The barrel of a fire water cannon screws onto a cast spout and must stop at one exact roll angle, set by a loose key. I need the piece that jams the barrel there and keeps the key from lifting out.

Distances run along the barrel from the tilt axis. The spout has an M76 × 1.5 thread from 72 to 106 mm. The barrel, 82 mm outside, ends at 89. The key lies in a notch in it from 90 to 104, with its top 41 mm from the barrel's axis. The key goes in last, from outside, so the piece must be able to clear it and then return.

The fitter tightens to 60 N m with a standard pin spanner with a 6 mm pin. The barrel's own thread carries the water's pull. The joint swings through a slot in the cover, 90 mm wide and centred on the barrel. It gets wet. One per cannon, 1,000 a year.

A plain lock nut would jam the barrel but leave the key free. This ring therefore has a skirt. Its thread runs from 80 to 89 mm, six turns, and its face bears on the barrel's end. From there the skirt reaches on to 94 over the barrel, with a bore of 82.6 mm. It covers the first 4 mm of the key with 0.2 mm to spare over the key's corners.

Run back by 5 mm, the skirt uncovers the key, and the ring's rear is at 75, still on the thread.

The outside is 86 mm, which leaves 2 mm each side in the slot and a skirt 1.7 mm thick. Two opposite holes, 6 mm wide and 3 deep, take the spanner. At 60 N m the pin pushes with 1.4 kN, or 78 MPa on the hole's side.

It is turned and screwcut from 6061-T6 tube and painted. The holes are drilled in a jig.

CAD program (CadQuery, mm):

```python
"""Lock ring."""

import math
import cadquery as cq

LEAD_IN = 0.5
BARREL_Z = 89
SPOUT_THREAD = 76
LOCK_RING_D, LOCK_RING_Z, LOCK_RING_END, LOCK_RING_BORE = 86, 80, 94, 82.6
HOOK_D, HOOK_DEPTH, HOOK_Z, HOOK_ANGLES = 6, 3, 85, (45, 225)  # for a DIN 1810 B pin spanner, 60 N m


def polar(r, degrees):
    return r * math.cos(math.radians(degrees)), r * math.sin(math.radians(degrees))


def radial(angle, r, z):
    """A plane on a round face, looking outward, with its x along the piece's axis."""
    return cq.Plane(origin=(*polar(r, angle), z), xDir=(0, 0, 1), normal=(*polar(1, angle), 0))


ring = (
    cq.Workplane("XY", origin=(0, 0, LOCK_RING_Z))
    .circle(LOCK_RING_D / 2)
    .extrude(LOCK_RING_END - LOCK_RING_Z)
    .faces("<Z").edges().chamfer(1)
    .faces(">Z").edges().chamfer(LEAD_IN)
    .faces(">Z").workplane(origin=(0, 0, LOCK_RING_END))
    .cboreHole(SPOUT_THREAD, LOCK_RING_BORE, LOCK_RING_END - BARREL_Z)
    .faces(">Z").edges(cq.selectors.RadiusNthSelector(0)).chamfer(0.3)
)

for angle in HOOK_ANGLES:
    hook = (
        cq.Workplane(radial(angle, LOCK_RING_D / 2 - HOOK_DEPTH, HOOK_Z))
        .circle(HOOK_D / 2)
        .extrude(2 * HOOK_DEPTH)
    )
    ring = ring.cut(hook)

result = ring
```
